Design the front cover for the cross beam of a benchtop robot. It keeps glue and fingers out of the belt and rails, and is the most visible part of the machine.

- It is held only at its ends, on the flat front faces of two columns that stand from 320 to 355 mm either side of the middle. Each has two M4 threads, 350.5 mm from the middle and 20 mm above and below the beam's axis.
- A carriage runs behind it along the beam. Two thin necks of the carriage reach forward past the cover's upper and lower edges; their inner faces are 82 mm apart.
- The necks carry a plate that passes in front of the cover, 11 mm ahead of the column faces. Nothing on the cover may touch it.
- Parts behind the cover stay at least 4 mm behind the column faces.
- 300 a year, indoors.

The cover must span from column to column without support and stay between a moving plate and moving necks. A constant, slightly domed section suits that, so it is extruded in 6063, sawn to 712 mm and anodised. That covers both columns with 1 mm over at each end.

It is 80 mm wide, which leaves 1 mm to each neck. The dome rises 8.2 mm from the column faces and clears the plate by 2.8 mm. The skin is 2.1 to 2.7 mm thick. Dome, edge lips and two inner ribs make it stiff over the free length.

The ribs are 10 mm wide and lie 20 mm above and below the axis, in line with the columns' threads. At the ends they bear on the columns, so the screws clamp solid metal and don't dent the skin. The screws are countersunk, so that the visible front stays smooth.

The part in CadQuery (millimetres):

```python
"""X cover. x runs along the beam from its middle, y up from its axis and z forward; the column faces lie at z = 42."""

import cadquery as cq

X_COVER_L, X_COVER_SCREW = 712, 350.5
HOUSING_H = 42
COVER_W, COVER_RIB, COVER_SEAT, COVER_SINK = 80, 20, 48.6, 1
CLEARANCE = {3: 3.4, 4: 4.5, 5: 5.5, 6: 6.6}


def flipped(corners):
    return [(-c[0], *c[1:]) for c in reversed(corners)]


def both_sides(half):
    return half + flipped(half)


# corners (y, z, radius)
COVER_SECTION = [(0, 54, 190), *both_sides([(COVER_RIB - 5, 47.5, 1), (COVER_RIB - 5, HOUSING_H, 0.5), (COVER_RIB + 5, HOUSING_H, 0.5), (COVER_RIB + 5, 46.4, 1), (37.5, 44.3, 0.5), (37.5, HOUSING_H, 0.5),
                                            (COVER_W / 2, HOUSING_H, 0.5), (COVER_W / 2, 46, 1.5)][::-1])]

cover = (
    cq.Workplane("YZ", origin=(-X_COVER_L / 2, 0, 0))
    .polyline([(y, z) for y, z, radius in COVER_SECTION])
    .close()
    .extrude(X_COVER_L)
)
for y, z, radius in COVER_SECTION:
    cover = cover.edges(cq.selectors.NearestToPointSelector((0, y, z))).fillet(radius)

# countersunk M4 screws into the column
result = (
    cover.copyWorkplane(cq.Workplane("XY", origin=(0, 0, COVER_SEAT + COVER_SINK)))
    .rarray(2 * X_COVER_SCREW, 2 * COVER_RIB, 2, 2)
    .cskHole(CLEARANCE[4], 11, 90)
)
```
